The bottom of a small upright condenser collects alcohol that drops out of expanding CO2, and must let all of it run to a drain.

- Shell above: stainless tube, 114.3 mm outside, 2 mm wall, cut square. Its lower edge is the datum. The joint must be gas-tight and permanent.
- Drain fitting: a plain stainless sleeve, 15.9 mm outside, 16 mm long and threaded inside, on the axis. Its lower face must be 41 mm below the datum. It is also joined for good.
- No ledge may hold liquid back at the sleeve.
- Pressure: 1 bar, where a relief valve opens.
- Dry ice may fall in; a heater round the shell keeps it at up to 50 °C.
- Ethanol, methanol and isopropanol.
- 40 a year, with no budget for a press tool.

A pressed dish would need a tool, so I turn the bottom from 304 bar. It welds to the stainless shell and stands the alcohols.

Inside, it is a cone that falls 17 mm from the rim to the drain, about 20°, so alcohol runs off from everywhere. The sleeve's top end lies at the cone's lowest point, 25 mm below the datum, which puts its lower face at the required 41 mm and leaves no raised edge.

The rim is a lip 2 mm thick and 8 mm deep, as thick as the shell. Equal edges melt evenly, and the thicker cone is kept away from the weld. Below, a boss 22 mm across with a 16 mm hole holds the sleeve upright and gives the second weld an edge of 3 mm.

The cone's wall is about 4 mm. Even as a flat plate it would see only 1.24 x 0.1 x (55/4)² = 23 MPa at 1 bar, so stiffness for turning and welding sets it, not pressure.

The model, in CadQuery:

```python
"""Condenser bottom."""

import cadquery as cq

CONDENSER_D = 114.3
CONDENSER_WALL = 2
CONDENSER_BOTTOM_H = 33
CONDENSER_LIP = 8
CONDENSER_KNEE = 12
SUMP_SEAT, SUMP_BOSS_D, SUMP_BOSS_H = 8, 22, 5
COUPLING_HOLE = 16


def turned(*profile):
    """A solid of revolution about z from (radius, z) corners."""
    return cq.Workplane("XZ").polyline(profile).close().revolve(360, (0, 0), (0, 1))


r, inside, low = CONDENSER_D / 2, CONDENSER_D / 2 - CONDENSER_WALL, -CONDENSER_BOTTOM_H

result = turned(
    (COUPLING_HOLE / 2, low),
    (SUMP_BOSS_D / 2, low),
    (SUMP_BOSS_D / 2, low + SUMP_BOSS_H),
    (r, -CONDENSER_KNEE),
    (r, 0),
    (inside, 0),
    (inside, -CONDENSER_LIP),
    (COUPLING_HOLE / 2, low + SUMP_SEAT),
)
```
